This shell closes the front of a burette's drive and carries its slide-off display panel. From the wheels' axis, x runs right, y up the panel's slope, z out of its front.

- Rear shell: meets it at z = 0, 62 mm wide inside. 2.9 mm screws come from behind at x = ±20.2, y = 15, through a 3.5 mm frame ear centred on z = 0, and at x = ±20, y = 98, from z = -13.
- Drive: the cam sweeps a 27.2 mm radius; wheel rims start at x = ±33.5, hubs at ±35.5. The 6 mm shaft needs 6 x 1.5 mm O-rings at x = ±33.1.
- Panel: its back fills z = 0.2 to 2.2, with 2.4 mm slots at x = ±9; its lower end curves at 30.2 mm radius, then runs straight to the front at y = 20.2. It leaves upward. An 11 mm wide latch hooks at y = 17.9, z = 25.3 to 27.8.
- Counter: panel sensors read a magnet reaching z = -2.5.
- Pump: its frame, 38 mm across at the foot, enters the drum from below, along a line from the wheels' axis that runs 28° behind -y. A neck, 51 mm across at its foot, surrounds it and meets the drum's outside.

Fingers press with up to 12 N, and reagents splash. Make 4,000 yearly.

PP withstands splashed acids, alkalis and ethanol, and the yearly number pays for a mould. Walls are 2 mm.

The lower part is a half drum. Its inner radius of 28 mm clears the cam by 0.8 mm, and its outer radius of 30 mm leaves 0.2 mm to the panel. A flat deck continues up the slope behind the panel and covers the counter gears when the panel is off. It lies from z = 0 to -2, 0.5 mm above the magnet, and being plastic it lets the field through.

Two hooked rails, 40 mm long, hold the panel. Their lips start 0.1 mm above its back. The deck has windows under the lips, through which the mould's core forms the hooks without slides. A slot 11.6 mm wide in the ledge at y = 18 to 20 takes the latch. It lies across the mould's pull, so it does need a slide.

Posts with 2.3 mm holes take the tapping screws. The lower pair starts at z = 1.75, on the frame's ears. Half grooves 8.5 mm across squeeze the shaft's O-rings from 1.5 to 1.25 mm.

The model, in CadQuery:

```python
"""Front shell."""

from math import radians, tan
import cadquery as cq

WALL = 2
DRAFT = 0.6
PLAY = 0.2
NECK_D = 51
BLOCK_D = 38
SIDES = (-1, 1)
SHAFT_D = 6
EAR_W = 3.5
TILT, HEAD_W, HEAD_L, DRUM_R, LEDGE_Y = 28, 66, 126.5, 30, 20
SHAFT_SEAL_X = 33.1
RAIL_X = 9
RAIL_Y = (45, 85)
LATCH_W = 11
DRUM_SCREWS, DECK_SCREWS, DECK_BOSS_Z = [(k * 20.2, 15) for k in SIDES], [(k * 20, 98) for k in SIDES], -13


def lean(height):
    """How far a drafted wall moves in over its height."""
    return abs(height) * tan(radians(DRAFT))


def round_(points, d, z0, z1, draft):
    """Bosses or holes, d across at z0; draft 1 narrows them toward z1, -1 widens them."""
    cone = cq.Solid.makeCone(d / 2, d / 2 - draft * lean(z1 - z0), z1 - z0, cq.Vector(0, 0, z0))
    return cq.Workplane("XY").pushPoints(points).eachpoint(lambda loc: cone.moved(loc))


def head_form(inset=0):
    """The housing's outside round the drum, or the room inside a wall."""
    r = DRUM_R - inset
    outline = (
        cq.Workplane("YZ")
        .moveTo(-r, 0)
        .threePointArc((-r * 0.5**0.5, r * 0.5**0.5), (0, r))
        .lineTo(2 * DRUM_R, r)
        .lineTo(2 * DRUM_R, 0)
        .close()
        .extrude(HEAD_W, both=True)
    )
    return (
        cq.Workplane("XY")
        .rect(HEAD_W - 2 * inset, 6 * DRUM_R)
        .extrude(2 * DRUM_R, taper=DRAFT)
        .intersect(outline)
        .faces(">Z or <Y")
        .edges("not |X")
        .fillet(0.5 if inset else 1.5)
    )


def drum_zone(inset=0):
    """All that lies below the panel: the drum and the ledge in front of it."""
    height = 2 * (DRUM_R + 1)
    ledge = (
        cq.Workplane("XY", origin=(0, LEDGE_Y - inset - 40, -DRUM_R - 1))
        .rect(2 * (HEAD_W + lean(height)), 80 + 2 * lean(height))
        .extrude(height, taper=DRAFT)
    )
    return cq.Workplane("YZ").circle(DRUM_R - inset).extrude(HEAD_W, both=True).union(ledge)


def front_room():
    return head_form(WALL).intersect(drum_zone(WALL))


def neck_opening():  # lets the pump frame into the drum
    return (
        cq.Workplane("XY", origin=(0, 0, -DRUM_R - 1))
        .circle(NECK_D / 2)
        .extrude(DRUM_R - 10)
        .intersect(cq.Workplane("XY").box(BLOCK_D + 2, 2 * NECK_D, 4 * DRUM_R))
        .rotate((0, 0, 0), (1, 0, 0), TILT - 90)
    )


shell = head_form().intersect(drum_zone()).cut(front_room())

# deck behind the panel
start, end = DRUM_R - WALL, HEAD_L - WALL - 1.2
shell = shell.union(
    cq.Workplane("XY", origin=(0, (start + end) / 2, -WALL))
    .rect(HEAD_W - 2 * WALL - PLAY, end - start)
    .extrude(WALL)
)

# hooked rails, with windows under their lips
rail_y, rail_l = sum(RAIL_Y) / 2, RAIL_Y[1] - RAIL_Y[0]
rails = (
    cq.Workplane("XY")
    .pushPoints([(k * (RAIL_X + 1.2), rail_y) for k in SIDES])
    .rect(4.4, rail_l)
    .extrude(4, taper=DRAFT)
)
windows = (
    cq.Workplane("XY", origin=(0, 0, -WALL))
    .pushPoints([(k * (RAIL_X + 2.4), rail_y) for k in SIDES])
    .rect(2.8, rail_l + 1)
    .extrude(2 * WALL + 1.5 * PLAY, taper=DRAFT)
)
shell = shell.union(rails).cut(windows)

# screw bosses
shell = (
    shell.union(round_(DRUM_SCREWS, 6, EAR_W / 2, DRUM_R - WALL / 2, -1))
    .cut(round_(DRUM_SCREWS, 2.3, EAR_W / 2, DRUM_R - 3, 1))
    .union(round_(DECK_SCREWS, 6, DECK_BOSS_Z, -WALL, -1))
    .cut(round_(DECK_SCREWS, 2.3, DECK_BOSS_Z, -1.3, 1))
)

# slot for the latch
shell = shell.cut(
    cq.Workplane("XY", origin=(0, LEDGE_Y, DRUM_R - 6.2)).rect(LATCH_W + 0.6, 6).extrude(3.2)
)

# the shell's halves of the two O-ring grooves round the shaft
for k in SIDES:
    across = cq.Workplane("YZ", origin=(k * SHAFT_SEAL_X, 0, 0))
    gland = across.moveTo(-6.2, 0).threePointArc((0, 6.2), (6.2, 0)).close().extrude(2.1, both=True)
    groove = across.circle((SHAFT_D + 2.5) / 2).extrude(1, both=True)
    bore = across.circle((SHAFT_D + 1.2) / 2).extrude(3, both=True)
    shell = shell.union(gland).cut(groove).cut(bore)

result = shell.cut(neck_opening())
```
